Job: connect a thin supply lead to a battery contact on the outside of a plastic cell holder.

- The lug lies flat on the end wall, under a rivet with a 3 mm shank. The rivet's axis is the datum.
- The rivet covers it with a head 6.2 mm across in one place and a rolled tail 4.6 mm across in the other.
- The stack under the rivet allows the lug 0.3 mm of thickness.
- The lead is 26 AWG, 1.2 mm over its insulation. It is soldered on before riveting and must hook in so that it stays put under the iron.
- The wall is soft plastic, and the lead's end must stand clear of it.
- The frame lies 8.5 mm below the axis, and a second lug sits 14.6 mm to the side.
- Current: 0.7 A at most.
- Number: 200,000 a year.

Brass strip 0.3 mm thick fills the space allowed under the rivet, solders easily and bends without cracking. A progressive die pierces, trims and bends it, and nickel plating follows.

The eye is 6 mm wide round a 3.1 mm hole, which leaves 1.45 mm each side and gives even the 4.6 mm tail metal to clamp. The tail narrows to 2.6 mm, with 0.4 mm radii at the neck so that it doesn't tear there.

The tail turns up by 45° on a 0.5 mm inside radius. This brings the middle of the solder hole about 1.3 mm off the wall, room enough to pass the wire through and fold it back. The hole is 1 mm, with 0.8 mm of brass on each side. The tip reaches 6 mm from the rivet, short of the frame.

CAD program (CadQuery, mm):

```python
"""Solder lug. Its eye lies on the wall, and its tail is bent clear of it for the lead to hook through."""

import cadquery as cq

STRIP_T, STRIP_W, EYE_HOLE, EYE_R, EYE_SHOULDER_R = 0.3, 6, 3.1, 2.4, 1.2
TAIL_W, TAIL_ROOT, TAIL_BEND, TAIL_LIFT, TAIL_FLAT, TAIL_END_R, TAIL_NECK_R = 2.6, 3.5, 0.5, 45, 2.8, 1, 0.4  # the lugs' tails
SOLDER_HOLE = 1
SOLDER_AT = 1.5


def lug_tail():
    """The underside of a lug's tail, from the end of its bend."""
    bend = cq.Location((TAIL_ROOT, 0, STRIP_T + TAIL_BEND), (0, 1, 0), -TAIL_LIFT)
    return bend * cq.Location((0, 0, -STRIP_T - TAIL_BEND))


eye = (
    cq.Workplane("XY")
    .box(STRIP_W, STRIP_W, STRIP_T, centered=(True, True, False))
    .edges("|Z and <X").fillet(EYE_R)
    .edges("|Z and >X").fillet(EYE_SHOULDER_R)
    .union(cq.Workplane("XY").box(TAIL_ROOT, TAIL_W, STRIP_T, centered=(False, True, False)))
    .edges(
        cq.selectors.BoxSelector(
            (STRIP_W / 2 - 0.1, -TAIL_W / 2 - 0.1, 0), (STRIP_W / 2 + 0.1, TAIL_W / 2 + 0.1, STRIP_T)
        )
    )
    .edges("|Z")
    .fillet(TAIL_NECK_R)
    .faces("<Z").workplane(origin=(0, 0, 0))
    .hole(EYE_HOLE)
)

bend = (
    cq.Workplane("YZ", origin=(TAIL_ROOT, 0, 0))
    .rect(TAIL_W, STRIP_T, centered=(True, False))
    .revolve(TAIL_LIFT, (0, STRIP_T + TAIL_BEND), (-1, STRIP_T + TAIL_BEND))
)

tail = (
    cq.Workplane("XY")
    .box(TAIL_FLAT, TAIL_W, STRIP_T, centered=(False, True, False))
    .edges("|Z and >X").fillet(TAIL_END_R)
    .faces("<Z").workplane(origin=(SOLDER_AT, 0, 0))
    .hole(SOLDER_HOLE)
)

result = eye.union(bend).union(cq.Workplane(obj=tail.val().moved(lug_tail())))
```
